On a gait trainer the patient can rest each forearm on a padded tube that reaches forward from the hip carriage; this part joins the left tube's steel socket to that carriage. It lies on the front face of an upright plate and shares four of the plate's M6 screws, which have button heads 3.3 mm high, at ±30 mm across and ±13 in height. From their centre, the middle of the socket, 40 mm in diameter, lies 70 mm outboard and 15 up; the socket points forward, splayed 4° outward and drooping 3°, and is welded in. A sprung block moves up and down only 14 mm ahead of the plate's face. A patient's full weight on both arms puts 425 N on the pad, 494 mm ahead. 50 are made a year.

The pad's load twists the part with 425 N × 0.494 m = 210 N m between socket and screws, and only 14 mm of depth are free. That calls for a thick flat plate rather than a bracket with ribs.

It is 12 mm of S355, which welds to the steel socket. At the outer screws it is 61 mm high, less two counterbores of 11: 210,000 / (0.27 × 39 × 12²) = 138 MPa in shear, of about 205 that the steel bears. The 0.27 is for a section 3.25 times as high as it is thick.

The screw heads are sunk 3.5 mm, so that they stay clear of the moving block. The plate is milled, which cuts these counterbores too. The socket's hole is 42 mm, which leaves room to set the socket askew before welding. A window between the screws saves weight.

CAD program (OpenSCAD, mm):

```openscad
// Arm lug left. Its origin lies 50 below the screws' centre, in the middle of its thickness; +x is outboard, -y forward and +z up.

$fn = 96;
eps = 0.01;

CLEAR = 6.6;  // M6, ISO 273, medium
CAP_HEAD = 10;  // M6 head diameter, ISO 4762; this part's M6 button heads, ISO 7380, are 10.5 across and fit the same counterbore; all screws in metal go in with medium thread lock

CARRIAGE_Z = 1025;
WIDTH_ROD_Z = [-50, 50];
WIDTH_SCREWS = [[-30, 30], [-13, 13]];
FLOAT_X = 245;
SUPPORT_AT = [315, -192, 1090];
LUG_THICK = 12;
LUG_R = 27;
SOCKET_D = 40;

x = SUPPORT_AT[0] - FLOAT_X;
z = SUPPORT_AT[2] - CARRIAGE_Z;
rod_z = WIDTH_ROD_Z[1];

function unit(v) = v / norm(v);
function xy(p) = [p[0], p[1]];

// The arc that rounds the corner "at" between its neighbours.
function corner_arc(before, at, after) =
    let (
        back = unit(xy(before) - xy(at)),
        onward = unit(xy(after) - xy(at)),
        r = at[2],
        half = acos(back * onward) / 2,
        centre = xy(at) + unit(back + onward) * r / sin(half),
        side = sign(back[1] * onward[0] - back[0] * onward[1]),
        turn = side * (180 - 2 * half),
        first = atan2(-back[1], -back[0]) - 90 * side,
        steps = ceil($fn * abs(turn) / 360)
    )
    [for (i = [0 : steps]) centre + r * [cos(first + turn * i / steps), sin(first + turn * i / steps)]];

// A polygon through [u, v, corner radius].
module outline(corners) {
    n = len(corners);
    polygon([
        for (i = [0 : n - 1])
            each corner_arc(corners[(i + n - 1) % n], corners[i], corners[(i + 1) % n])
    ]);
}

module rounded(u, v, radius) {
    translate([u[0] + radius, v[0] + radius])
        offset(r = radius)
            square([u[1] - u[0] - 2 * radius, v[1] - v[0] - 2 * radius]);
}

// Extrudes an x-z profile, centred on y = 0.
module prism(thick) {
    rotate([90, 0, 0])
        linear_extrude(thick, center = true)
            children();
}

// Cuts in from the front face, towards +y.
module drill(d, depth) {
    translate([0, -LUG_THICK / 2 - eps, 0])
        rotate([-90, 0, 0])
            cylinder(d = d, h = depth + eps);
}

module counterbore(depth, sink) {
    drill(CLEAR, depth);
    drill(CAP_HEAD + 1, sink);
}

difference() {
    prism(LUG_THICK)
        outline([
            [-39, rod_z - 22, 8],
            [18, rod_z - 22, 20],
            [40, rod_z - 38, 8],
            [x - 10, rod_z - 38, 8],
            [x + LUG_R, z - 7, 18],
            [x + LUG_R, z + LUG_R, LUG_R - 1],
            [x - 16, z + LUG_R, 20],
            [14, rod_z + 22, 20],
            [-39, rod_z + 22, 8]
        ]);

    // lightening
    prism(LUG_THICK + 2 * eps)
        rounded([-21, 12], [rod_z - 14, rod_z + 14], 7);

    // the socket is welded in askew
    translate([x, 0, z])
        drill(SOCKET_D + 2, LUG_THICK + eps);

    for (sx = WIDTH_SCREWS[0], sz = WIDTH_SCREWS[1])
        translate([sx, 0, rod_z + sz])
            counterbore(LUG_THICK + eps, 3.5);
}
```
